Carries the neutral, 32 A continuously, straight through a compact energy meter from the upper wire clamp to the lower one.

- Datum: mid-length of the meter; y along the current path.
- Clamp screws press at y = ±32 with about 2.1 kN, through a 3 mm flat point. The clamps' steel boxes are 6.2 wide inside and reach from y = ±26.5 to ±36.
- Plastic partitions have their inner faces at y = ±24.9, with slots 6.1 wide; the part rests in these slots. They must take a 90 N pull on a wire.
- End walls at y = ±36.3; side walls leave a channel 15 wide, but off centre: one wall stands 5.4 from the middle line of the current path. On the other side, ribs under the board come as near at y = ±22 to ±25.
- The space from the slots' floor to the board's solder side is 9.5 high.
- A thin supply lead is soldered on at y = 19.
- Keep to 3.5 A/mm² or less.
- 200,000 a year.

A straight current path needs no bends, so this is a flat bar of hard-rolled copper, 2 mm thick, blanked from strip and tinned for soldering and contact.

The body is 9 wide. At each end a tongue 5.6 wide passes through the slot into the clamp, leaving 0.3 a side in the steel box. That is the smallest section: 32 / (5.6 × 2) = 2.9 A/mm². Across a solder hole the body still has 14.8 mm², or 2.2 A/mm².

The shoulders at y = ±24.7 stop against the partitions after about 0.2 mm, so a pulled wire loads the plastic there and not the solder joint. The tongues run to y = ±36, 4 mm past the screws, so the point bears on full metal. Their tips are rounded by 1 mm.

A 1.6 hole at y = 19 takes the lead. It is repeated at -19, so the bar fits either way round; two more holes lie at ±11.

CAD program (build123d, mm):

```python
"""Neutral link."""

from build123d import *

RIB = 1.0
COVE_R = 0.4
POLE_Y = 32
BAR_T = 2
BAR_W = 9
BAR_R = 1
BAR_PLAY = 0.35
TONGUE_W, TONGUE_PAST = 5.6, 4  # 2.9 A a mm2
SOLDER_HOLE, SENSE_Y, SUPPLY_Y = 1.6, 11, 19
CAGE_L = 9.5
CAGE_IN = 0.75  # from the screw's axis, out of a finger's reach
CAGE_Y = POLE_Y - CAGE_IN
POCKET_L = CAGE_L + 0.9
PARTITION_Y = CAGE_Y - POCKET_L / 2 - RIB / 2
ROOM_H = 2 * PARTITION_Y - RIB
BOND = 0.1


def half_bar(start):
    """A bar from y = start to the tip of its tongue, with solder holes for the leads."""
    shoulder, tip = ROOM_H / 2 - BAR_PLAY, POLE_Y + TONGUE_PAST
    with BuildSketch() as bar:
        with Locations((0, start)):
            Rectangle(BAR_W, shoulder - start, align=(Align.CENTER, Align.MIN))
            Rectangle(TONGUE_W, tip - start, align=(Align.CENTER, Align.MIN))
        fillet(bar.vertices().group_by(Axis.Y)[-1], BAR_R)
        fillet([v for v in bar.vertices() if abs(v.Y - shoulder) < BOND], COVE_R)
        with Locations((0, SENSE_Y), (0, SUPPLY_Y)):
            Circle(SOLDER_HOLE / 2, mode=Mode.SUBTRACT)
    return bar.sketch


with BuildPart() as link:
    extrude(half_bar(0), BAR_T / 2, both=True)
    mirror(about=Plane.XZ)

result = link.part
```
